On a tracked mower, round skid bars just above the track's guide lugs stop the track from climbing off its wheels. We need the piece that holds one skid to the track beam.

1. It bolts to the beam's vertical steel side with two M8 bolts, 40 mm apart on a level line. That line is the datum. The beam's side ends 21 mm below it.
2. The skid is an 8 mm round bar, straight for 56 mm and turned up at both ends. Its axis lies 47 mm below the datum, against the outer face of this piece.
3. Across a 45 degree slope the track can push the skid sideways with 500 N.
4. Mud, stones and water all the time; the piece must come off for a track change.
5. We need 1,200 a year.

This is a flat bracket loaded sideways at its lower edge, so a laser-cut plate is enough. S235 welds easily to the skid bar.

The beam backs the plate only against an inward push. Pushed outward, it is held at the bolts, 47 mm above the skid's axis, and 500 N bend it there by 23.5 N m. A plate 4.76 mm thick, with 54 mm of steel left beside the holes, takes that at 115 MPa.

Around the bolts it is 72 mm wide, so the two 9 mm holes have 11.5 mm of steel at each end. The lower part, 52 mm wide, is 4 mm narrower than the skid's straight length, so the whole edge lies along straight bar and the weld never meets a bend. The edge ends 2 mm below the bar's axis, and the bar stands 2 mm lower still, so a lug that has risen less than 3 mm passes under the edge and can only meet the round bar. But the lugs' tops run on the beam's side of the plate, and one that rises further and moves outward meets the plate first. As drawn, that edge is square and would cut into the rubber, and so would the plate's two upright ends, which a lug that arrives already risen runs against: on the inner side, the lower edge and both ends up to the beam must be ground to a 2 mm radius before the plate is painted. All corners of the outline are rounded.

The part in build123d (millimetres):

```python
"""Guard plate."""

import math
from build123d import *

PLATE = 4.76
CLEAR = {3: 3.2, 5: 5.5, 6: 6.6, 8: 9, 10: 11, 12: 13, 16: 17}
GUARD_PITCH = 40
RUNNER_DROP = 47
SIDES = (1, -1)
CUT = Mode.SUBTRACT


def outline(corners):
    """A face through corners (x, y) or (x, y, radius)."""
    if sum(a[0] * b[1] - a[1] * b[0] for a, b in zip(corners, corners[1:] + corners[:1])) < 0:
        corners = corners[::-1]
    arcs, ends = [], []
    for before, corner, after in zip(corners[-1:] + corners[:-1], corners, corners[1:] + corners[:1]):
        point, radius = Vector(corner[:2]), sum(corner[2:])
        a, b = (Vector(before[:2]) - point).normalized(), (Vector(after[:2]) - point).normalized()
        half = math.radians(a.get_angle(b)) / 2
        ends.append([point + way * (radius / math.tan(half)) for way in (a, b)])
        crown = point + (a + b).normalized() * (radius / math.sin(half) - radius) if radius else None
        arcs.append([Edge.make_three_point_arc(ends[-1][0], crown, ends[-1][1])] if radius else [])
    return Face(Wire([e for arc, one, two in zip(arcs, ends, ends[1:] + ends[:1]) for e in (*arc, Edge.make_line(one[1], two[0]))]))


def mirrored(half):
    """Corners on one side of the y axis, followed by their mirror images."""
    return half + [(-p[0], *p[1:]) for p in half[::-1]]


def holes(points, d):
    """Round holes in the sketch that is open."""
    with Locations(*points):
        Circle(d / 2, mode=CUT)


with BuildPart() as plate:
    with BuildSketch(Plane.YZ):
        add(outline(mirrored([(26, -RUNNER_DROP - 2, 3), (26, -26, 6), (36, -16, 6), (36, 16, 6)])))
        holes([(s * GUARD_PITCH / 2, 0) for s in SIDES], CLEAR[8])
    extrude(amount=PLATE / 2, both=True)

result = plate.part
```
